- Job: hold a 16 kg battery down on a vehicle's base plate, and come off by hand tools when the battery is changed.
- Datum: the base plate's upper face, under the battery's middle.
- Battery: 330 mm across y, top at 202 mm. Hand grips in its top begin 50 mm either side of the middle in x and must stay free.
- Tray round its foot: 336 mm across y.
- Two foam pads lie on the battery at y ±135, 6 mm thick, to be squeezed to 4 mm.
- Cable ducts, already fitted, have their inner faces at y ±190, between 187 and 217 mm up. The strap is lowered between them.
- Base plate: 3 mm steel, can be tapped M4.
- Load: 157 N upward.
- 150 a year.

The ducts decide the width: whatever goes down between them must stay under 380 mm, feet included. I bend one strip of 3 mm S235 into a bridge with turned-out feet, 378 mm overall.

The legs stand 340 mm apart inside, 2 mm clear of the tray on each side. The top's underside lies 206 mm up, which squeezes the pads to 4 mm. At 50 mm wide the strap passes between the hand grips.

Each pad passes on 79 N, 36.5 mm from the leg's middle: 2.9 N m on 50 × 3² / 6 = 75 mm³ is 38 MPa.

The feet are short, so the four 4.5 mm holes, at x ±15 and y ±182, begin under 4 mm from the bend. They are drilled after bending; cut first, they would be pulled oval. Zinc plating suits a piece that is screwed on and off.

The model, in CadQuery:

```python
"""Battery strap."""

import cadquery as cq

CLEAR = {3: 3.4, 4: 4.5, 5: 5.5, 6: 6.6, 8: 9}  # ISO 273 clearance holes

SKIRT_Z = 45
SKIN_T = 1.5
BASE_Z, BASE_T = SKIRT_Z + SKIN_T, 3
BASE_TOP = BASE_Z + BASE_T
TUBE = 30
BATTERY_H = 170
CRADLE_T = 2
BATTERY_Z = BASE_TOP + TUBE + CRADLE_T
STRAP_T, STRAP_W, STRAP_LEG_Y, STRAP_FOOT_Y = 3, 50, 173, 189  # its feet pass between the ducts
STRAP_SCREWS = (15, 182)  # in all four quadrants
BATTERY_PAD_T = 6
SQUEEZE = 2
STRAP_TOP = BATTERY_Z + BATTERY_H + BATTERY_PAD_T - SQUEEZE + STRAP_T


def bends(*points):
    """Picks the edges across the strap at these (y, z), on both legs."""
    def picked(edge):
        c = edge.Center()
        return any(abs(abs(c.y) - y) < 0.01 and abs(c.z - z) < 0.01 for y, z in points)
    return picked


foot, top = STRAP_T, STRAP_TOP - BASE_TOP
leg_inside = STRAP_LEG_Y - STRAP_T

# one side of the bent sheet, from the foot up to the top
side = [
    (leg_inside, top - STRAP_T),
    (leg_inside, 0),
    (STRAP_FOOT_Y, 0),
    (STRAP_FOOT_Y, foot),
    (STRAP_LEG_Y, foot),
    (STRAP_LEG_Y, top),
]

strap = (
    cq.Workplane("YZ")
    .polyline(side + [(-y, z) for y, z in reversed(side)])
    .close()
    .extrude(STRAP_W / 2, both=True)
)

# inside and outside of the bends
strap = (
    strap.edges("|X")
    .filter(bends((STRAP_LEG_Y, foot), (leg_inside, top - STRAP_T)))
    .fillet(STRAP_T)
)
strap = (
    strap.edges("|X")
    .filter(bends((leg_inside, 0), (STRAP_LEG_Y, top)))
    .fillet(2 * STRAP_T)
)

screw_holes = (
    cq.Workplane("XY")
    .rarray(2 * STRAP_SCREWS[0], 2 * STRAP_SCREWS[1], 2, 2)
    .circle(CLEAR[4] / 2)
    .extrude(STRAP_T)
)

result = strap.cut(screw_holes)
```
